A tonearm's counterweight is screwed along a stub to set the stylus force, 25 mN a turn. The scale ring on its front shows that force. Datum: the shoulder of the weight's 32 mm body; distances run forward.

- The ring turns on a nose 19.1 mm across and 5.5 mm long. A soft O-ring, 20.3 mm outside and 1.5 mm thick, sits round it, centred at 1.5 mm.
- It must turn alone when held by the fingers, and otherwise follow the weight.
- The stub inside is 11.95 mm across up to 10 mm forward, then 10 mm. The weight can move back, so the ring must pass over the larger part.
- An index line on top of the stub runs from 10.5 to 19 mm. Its front end must stay visible.
- Room forward: 18 mm.
- Readable to 5 mN or finer, with a clear zero.

Make 3,000 a year.

The marks have to end next to the index line on the thin stub, yet the ring has to fit over a 19 mm nose. A cone does both. It runs from 26 mm at the weight to 14.6 mm at its front, 16.3 mm forward, and leaves the end of the line in view.

It is injection moulded in black ABS, with the marks formed in the mould. Ten V-shaped ticks are 36° apart, or 2.5 mN. Every other one is longer, so long ticks are 5 mN apart, and the longest is zero.

The rear bore is 19.3 mm, a free fit on the nose. A groove about 0.2 mm deep sits over the O-ring and squeezes it by 0.25 mm. The ring clicks into place there, and the rubber gives the drag that makes it follow the weight. The front bore is 12.4 mm and clears the stub's larger part. The gate is on the rear face, hidden by the weight.

The part in OpenSCAD (millimetres):

```openscad
// Scale ring. Clicks over the greased O-ring on the weight's nose. The longest tick is zero; from one long tick to the next is 5 mN at the stylus.
// Z runs backward from the arm's pivot; the shoulder of the weight's body is at z = 33.

$fn = 96;

BARREL_D = 12;
NOSE_D = 19.1;
NOSE_Z = 27.5;
NOSE_GLAND = [17.3, 30.5, 32.5];
RING_Z = [16.7, 33];
RING_D = [14.6, 26];
TICKS = 10;
ZERO_TICK = 7;

small = RING_Z[0];
large = RING_Z[1];
r0 = RING_D[0] / 2;
r1 = RING_D[1] / 2;
seat = NOSE_D / 2 + 0.1;
bore = BARREL_D / 2 + 0.2;
slant = atan2(r1 - r0, large - small);
gland = (NOSE_GLAND[1] + NOSE_GLAND[2]) / 2;

module ring() {
    rotate_extrude()
        polygon([
            [bore, small], [r0, small], [r1, large], [seat + 0.06, large],
            [seat + 0.03, gland + 1], [seat + 0.25, gland], [seat + 0.03, gland - 1],
            [seat, NOSE_Z], [bore, small + 1.5]
        ]);
}

module tick(length) {
    translate([r0, 0, small])
        rotate([0, slant, 0])
            translate([0, 0, -1])
                cylinder(d = 0.7 * sqrt(2), h = length + 1, $fn = 4);
}

difference() {
    ring();
    for (k = [0 : TICKS - 1])
        rotate([0, 0, 90 + k * 360 / TICKS])
            tick(k == ZERO_TICK ? 15 : k % 2 == 1 ? 11 : 7);
}
```
